- Left half of the case for a toy's bead launcher. 100,000 a year.
- Datum: the bead inlet's axis on the bore; u ahead, v up, w right. The halves meet at w = 0.
- Cylinder: 18.9 mm at its front, tapering to 18.3 mm at its back, axis at v = -3. It slides back 11 mm, pulled by an arm at its left. Its stirrer stands up through the roof at w = -3.2 to -1.4, from u = -16.5 to -9 at rest.
- Piston rack: 5 mm wide, back at v = -12.8, front end at u = 7. It is drawn back 21 mm. A gear below pushes it up; pull 10 N.
- Breech: 13.8 mm, from u = -8.5 to 15. Its inlet's neck is 11.2 mm, and the barrel ahead of it 10 mm.
- Screws from the other half, 2.6 mm: (-54, 11.2), (13.4, 11.2) and (45.8, -18).
- Four 2 mm pins, from w = -9.8, at u = -10, 2.5, 13, 23.5, v = -23.
- Motor: 20.1 x 15.1 x 25 mm at u = 33.5, v = -23, front at w = 8.1, terminals left.
- End cap behind u = -64.5; its springs pull with 13 N. It has a 13 mm spigot on the cylinder's axis, and its left screw is at v = -3, w = -10.55.
- Turret posts at w = -21: (-45.7, -14.1) and (-5.2, -28.4), tilted 2.5 degrees.
- Leads cross at u = 9.5, reaching up to v = -34.3. Beads drip water.

The parts are laid into this half one by one, so it carries the pins and the motor. ABS gives a stiff shell with 1.5 mm walls that survives water.

The motor is longer than the half is deep, so a cup stands out through the side wall, open at its end for the terminals. Four bosses hold the pins and set each gear's height.

The gear tries to lift the rack off its teeth. A rib behind the rack's back stops that for the first 14 mm of the draw; with its draft, the gap at the rack is about 0.25 mm. The rib ends at u = -7, and there the rack's front end leaves it. From then on only the cylinder above holds the rack down, so the last 7 mm must be tried under the full 10 N before the mould is cut. A rail guides the cylinder's arm, and a stop ends its stroke at 11 mm. Half-round seats take the cylinder and the breech.

Water collects at two low points, each with a drain. Ahead of the front drain the floor rises, with its underside at v = -33.5. That keeps the water from the motor and clears the leads.

Two slotted lugs meet the turret's posts, and three 7 mm bosses take the screws from the other half. A boss at the back takes one of the end cap's screws. Its hole runs along the bore, so it costs a slide.

The model, in build123d:

```python
"""Launcher case left."""

import math
from functools import cache
from build123d import *

WALL = 1.4
CORE_DRAFT = 0.6  # ribs, bosses and bores
PILOT_D = 2.08
CLEAR_D = 2.9
BOSS_D = 5.4
SCREW_L = 8
EAR, EAR_BOSS_H = 2, 7  # lugs under screw heads, and those that take the thread
ELEVATION = 2.5  # the gun's tilt, nose up
TEE_X, BORE_Z = -47, 121.6  # the origin of the gun's own frame
GUN = Location((TEE_X, 0, BORE_Z), (0, -ELEVATION, 0))
TUBE_D = 10
MOTOR_D = 20.1
MOTOR_FLATS = 15.1
MOTOR_L = 25
MODULE = 0.5
MOTOR_TEETH, WHEEL_TEETH, PINION_TEETH, BIG_TEETH = 8, 32, 10, 40
MOTOR_SPAN, GEAR_SPAN, BIG_SPAN = (MODULE * n / 2 for n in (MOTOR_TEETH + WHEEL_TEETH, PINION_TEETH + WHEEL_TEETH, PINION_TEETH + BIG_TEETH))
PLANES, STACK = [(0.4, 2.9), (3.3, 5.8), (6.2, 9.2)], 9.6  # the three meshes along a pin
PIN_D = 2
END_PLAY = 0.25
CASE_WALL = 1.5
CYLINDER_V = -3
CYLINDER_D = 18.9
CYLINDER_U = (-37, -9)
PISTON_D = 13
BREECH_STROKE = 11
RACK_W = 5
RACK_BACK_V = -12.8
RACK_END_U = 9
SECTOR_U = -10
TRAIN_V = -23
TAPPET_T = 2.2
TAPPET_W = (-5.4, -2.9)
GUN_GEARS_U = tuple(SECTOR_U + BIG_SPAN + k * GEAR_SPAN for k in range(3))
GUN_MOTOR_U, GUN_MOTOR_W = GUN_GEARS_U[2] + MOTOR_SPAN, 8.1
GUN_STACK_W = 12.5
GUN_INPUT_W = GUN_STACK_W + PLANES[1][0] - PLANES[0][0]  # the gear next to the motor stands one plane further out
CASE_INSIDE_W = {1: GUN_INPUT_W + 0.1, -1: -9.8}  # right and left
CASE_BACK, CASE_FRONT, CASE_NOSE, CASE_TOP, CASE_STEP, CASE_SOLE, CASE_DAM = -64.5, 16.6, 42.8, 8.2, -7, -35.8, -33.5
CASE_OUTLINE = [(CASE_BACK, -18.7), (-24.5, -18.7), (-21.8, -28), (-15.5, CASE_SOLE), (-4, CASE_SOLE), (-1, CASE_DAM), (25, CASE_DAM), (28, CASE_SOLE),
                (37.5, CASE_SOLE), (CASE_NOSE, -31), (CASE_NOSE, CASE_STEP), (CASE_FRONT, CASE_STEP), (CASE_FRONT, CASE_TOP), (CASE_BACK, CASE_TOP)]
CASE_DRAINS, CASE_DRAIN = [(-61, -18), (-14.6, -35)], (3.6, 5)  # at both low points; the raised floor keeps water from the motor
CASE_SCREWS = [(-54, CASE_TOP + 3, -90), (CASE_FRONT - 3.2, CASE_TOP + 3, -90), (CASE_NOSE + 3, -18, 180)]  # u, v and the way to the wall
LAUNCHER_FEET = [(-92, 21, 105.5), (-51, 21, 93)]  # x, y, z of the underside in the toy's own frame, which GUN turns into the gun's
GUIDE_RIB_U = (-36, -34.5)
GUIDE_SCREW_W = {side: w + side * CASE_WALL / 2 for side, w in CASE_INSIDE_W.items()}
RETURN_AT = (4.4, 8.9)
TEE_D = 13.8
TEE_NECK_D = 11.2
TEE_TOP = 8.4
TEE_U = (-8.5, 15)
TEE_RIBS_U = (-8.4, 11.6)
STIRRER_LINE, STIRRER_W = [(-9, 5.5), (-9, 9), (-7, 12), (-3, 12.1), (-3, 12.6), (-10, 18.5), (-12, 18.4), (-16, 12), (-16.5, 5.5)], (-3.2, -1.4)
RETURN_SPRING = dict(wire=0.35, outer=3.8, active_coils=42, free_length=78, fitted_length=54)


def tan(degrees):
    return math.tan(math.radians(degrees))


def taper(length):
    return abs(length) * tan(CORE_DRAFT)


def flipped(points):
    return [(p[0], -p[1], *p[2:]) for p in points]


def whole(half):
    """The outline whose left half is given."""
    half = [p for p in half if p[1]]
    return half + flipped(half)[::-1]


def box_plan(x0, x1, y0, y1):
    return [(x0, y0), (x1, y0), (x1, y1), (x0, y1)]


def mitred(before, corner, after, by):
    """A corner moved to the left of both its edges."""
    a, b = ((Vector(q) - Vector(p)).normalized() for p, q in ((before, corner), (corner, after)))
    moved = Vector(corner) + Vector(0, 0, 1).cross(a + b) * (by / (1 + a.dot(b)))
    return moved.X, moved.Y


def shrunk(outline, by):
    """An outline with its edges moved inward, or outward if by is negative."""
    turn = sum(a[0] * b[1] - b[0] * a[1] for a, b in zip(outline, outline[1:] + outline[:1]))
    return [mitred(outline[k - 1], p, outline[(k + 1) % len(outline)], math.copysign(1, turn) * by) for k, p in enumerate(outline)]


def prism(outline, start, end, draft=0, plane=Plane.XY):
    """An outline at height start, drawn to end; its sides lean in by the draft."""
    with BuildPart() as part:
        if draft:
            root, tip = ([plane.from_local_coords((*p, height)) for p in shrunk(outline, abs(height - start) * tan(draft))] for height in (start, end))
            sides = [[root[k - 1], root[k], tip[k], tip[k - 1]] for k in range(len(outline))]
            add(Solid(Shell([Face(Wire.make_polygon(corners)) for corners in (root, tip, *sides)])))
        else:
            with BuildSketch(plane.offset(start)):
                Polygon(*outline, align=None)
            extrude(amount=end - start, dir=plane.z_dir)
    return part.part


def peg(d, root, tip, draft=CORE_DRAFT, at=(0, 0)):
    """A boss or core pin along Z, d across at its tip."""
    with BuildPart() as part:
        with BuildSketch(Plane((*at, 0), x_dir=(1, 0, 0), z_dir=(0, -1, 0))):
            Polygon((0, root), (d / 2 + abs(tip - root) * tan(draft), root), (d / 2, tip), (0, tip), align=None)
        revolve(axis=Axis((*at, 0), (0, 0, 1)))
    return part.part


def rod(d, start, end, at=(0, 0)):
    return peg(d, start, end, 0, at)


def core_pin(d, floor, mouth, at=(0, 0)):
    """A hole that is d across at its mouth and narrows toward its floor."""
    return peg(d, floor, mouth, -CORE_DRAFT, at)


def turned(profile, axis=Axis.Z):
    """A body of revolution from its (radius, length) corners."""
    with BuildPart() as part:
        with BuildSketch(Plane.XZ):
            Polygon(*(profile if axis == Axis.Z else [(u, r) for r, u in profile]), align=None)
        revolve(axis=axis)
    return part.part


def mirrored(part, plane=Plane.XZ):
    with BuildPart() as other:
        add(part)
        mirror(about=plane, mode=Mode.REPLACE)
    return other.part


def stirrer_way(play):
    """The plan of the slot in which the cylinder's stirrer runs, in the gun's frame."""
    return box_plan(STIRRER_LINE[-1][0] - BREECH_STROKE - play, STIRRER_LINE[3][0] + 1, -STIRRER_W[1] - play, -STIRRER_W[0] + play)


def foot(x, y, z, root, width=8, thick=EAR):
    """A slotted lug on the gun's right, level while the gun is tilted; the left half takes its mirror image."""
    with BuildPart() as lug:
        add(prism(shrunk(box_plan(x - width / 2, x + width / 2, z, z + thick), -taper(y - root - 1)), root, y + 3, CORE_DRAFT, Plane.XZ))
        half = CLEAR_D / 2
        add([rod(CLEAR_D, z - 1, z + 5, (x, -y)), prism([(x - half, -y), (x + half, -y), (x + half + 0.2, -y - 5), (x - half - 0.2, -y - 5)], z - 1, z + 5)],
            mode=Mode.SUBTRACT)
    return GUN.inverse() * lug.part


def ear(at, toward, start, end, hole, reach=4):
    """A lug round a screw, which reaches a wall in the direction toward."""
    half = BOSS_D / 2 + 0.3
    lean = CORE_DRAFT if abs(end - start) > 3 else 0
    with BuildPart() as lug:
        with Locations(Location((*at, 0), (0, 0, toward))):
            add(prism([(-half, -half / 2), (-half / 2, -half), (reach, -half), (reach, half), (-half / 2, half), (-half, half / 2)], start, end, lean))
            add(peg(hole, end, start, -lean), mode=Mode.SUBTRACT)
    return lug.part


def along_y(d, start, end, at):
    """A round along Y through the point (x, z)."""
    return Plane.XZ * rod(d, -start, -end, at)


def along_u(profile, v=CYLINDER_V, w=0):
    """A body of revolution from (radius, u) corners, parallel to the bore."""
    return Pos(0, v, w) * turned(profile, Axis.X)


def round_u(d, start, end, v=CYLINDER_V):
    return along_u([(0, start), (d / 2, start), (d / 2, end), (0, end)], v)


def motor_pocket(by=0):
    half_u, half_v = MOTOR_FLATS / 2 + 0.2, MOTOR_D / 2 + 0.2
    right = [(half_u, half_v - 3.1), (half_u - 3.4, half_v)]
    return shrunk([(GUN_MOTOR_U + u, TRAIN_V + v) for u, v in whole(right + [(-u, v) for u, v in right[::-1]])], -by)


def case_rib(side, top, *box):
    return prism(box_plan(*box), CASE_INSIDE_W[side], top, CORE_DRAFT)


def launcher_seats():
    """Half-round seats for the spring guide, the tee, its neck and the inner barrel; the stirrer's slot and the drains."""
    length, width = CASE_DRAIN
    slot = box_plan(stirrer_way(0.5)[0][0], CYLINDER_U[1] + 0.4, CASE_TOP - 2, CASE_TOP + 1)
    return [round_u(PISTON_D + 0.2, CASE_BACK - 1, CASE_BACK + 2), round_u(TEE_D + 0.1, CYLINDER_U[1], TEE_U[1] + 0.02, 0),
            along_y(TEE_NECK_D + 0.1, 0, TEE_TOP, (0, 0)), round_u(TUBE_D + 0.2, TEE_U[1], CASE_FRONT + 1, 0), prism(slot, STIRRER_W[0] - 0.4, 0),
            *(prism(box_plan(u - length / 2, u + length / 2, v - 2.5, v + 2.5), -width / 2, width / 2) for u, v in CASE_DRAINS)]


def return_notch(start, end, top):
    """The return spring's way through a wall of the right half."""
    (v, w), r = RETURN_AT, RETURN_SPRING["outer"] / 2
    return prism(box_plan(start - 1, end + 1, v - r - 0.4, top), 0, w + r + 0.3, CORE_DRAFT)


def guide_pilot(side):
    return Plane.YZ * core_pin(PILOT_D, CASE_BACK + SCREW_L - 1, CASE_BACK, (CYLINDER_V, GUIDE_SCREW_W[side]))


def launcher_case(side):
    """What both halves have: walls, the guides of cylinder and rack, the tee's seats, a boss for the spring guide and two feet."""
    inside, roof, back = CASE_INSIDE_W[side], CASE_TOP - 0.8, CASE_BACK
    guide = case_rib(side, 0, *GUIDE_RIB_U, RACK_BACK_V + 2, roof)
    with BuildPart() as case:
        add(prism(CASE_OUTLINE, 0, inside + side * CASE_WALL, CORE_DRAFT))
        add(prism(shrunk(CASE_OUTLINE, CASE_WALL), 0, inside, CORE_DRAFT), mode=Mode.SUBTRACT)
        add([guide - return_notch(*GUIDE_RIB_U, CASE_TOP) if side > 0 else guide, *(case_rib(side, 0, u, u + WALL, -8.5, roof) for u in TEE_RIBS_U)])
        add(case_rib(side, side * (RACK_W / 2 + 0.25), back + 0.8, GUIDE_RIB_U[1], RACK_BACK_V - 1.8, RACK_BACK_V - 0.4))
        add(along_u([(0, back), (BOSS_D / 2, back), (BOSS_D / 2, back + SCREW_L - 0.6), (0, back + SCREW_L + 0.8)], w=GUIDE_SCREW_W[side]))
        add([round_u(CYLINDER_D, GUIDE_RIB_U[0] - 1, GUIDE_RIB_U[1] + 1), guide_pilot(side), *launcher_seats()], mode=Mode.SUBTRACT)
        for x, y, z in LAUNCHER_FEET:
            lug = Rot(-90, 0, 0) * foot(x, y, z, abs(inside) + 0.8)
            add(lug if side > 0 else mirrored(lug, Plane.XY))
    return case.part


@cache
def make_launcher_case_left():
    inside, seat = CASE_INSIDE_W[-1], GUN_MOTOR_W - MOTOR_L - END_PLAY
    stop, rail = CYLINDER_U[1] - TAPPET_T - BREECH_STROKE, RACK_BACK_V - 1.8
    with BuildPart() as case:
        add(launcher_case(-1))
        # The motor's cup, open at the end for the terminals
        add([prism(motor_pocket(1.4), inside, 0, CORE_DRAFT), prism(motor_pocket(1.35), inside - CASE_WALL, seat - CASE_WALL, CORE_DRAFT)])
        for u, w in zip((SECTOR_U, *GUN_GEARS_U), (-RACK_W / 2, GUN_STACK_W - STACK, GUN_STACK_W - STACK, GUN_INPUT_W - STACK)):
            add(peg(4.1, inside, w - END_PLAY, at=(u, TRAIN_V)))
            add(peg(PIN_D, w, inside, at=(u, TRAIN_V)), mode=Mode.SUBTRACT)
        add([prism(motor_pocket(), 0, seat, CORE_DRAFT), prism(box_plan(GUN_MOTOR_U - 3.3, GUN_MOTOR_U + 3.3, TRAIN_V - 8.2, TRAIN_V + 8.2), seat, seat - 2)],
            mode=Mode.SUBTRACT)
        # Backing of the rack, and the tappet's rail and stop
        add([case_rib(-1, 0, SECTOR_U + 3, RACK_END_U, RACK_BACK_V + 0.15, RACK_BACK_V + 1.5),
             case_rib(-1, -RACK_W / 2 - 0.25, SECTOR_U + 3, RACK_END_U, rail + 0.4, RACK_BACK_V + 0.6)])
        add([case_rib(-1, TAPPET_W[0] - 0.25, stop - 0.5, SECTOR_U + 3.5, rail, RACK_BACK_V - 0.4),
             case_rib(-1, TAPPET_W[1] - 0.1, stop - 1.4, stop + 0.05, rail - 2.4, RACK_BACK_V - 0.4)])
        add([ear((u, v), toward, 0, -EAR_BOSS_H, PILOT_D) for u, v, toward in CASE_SCREWS])
    return case.part


result = make_launcher_case_left()
```
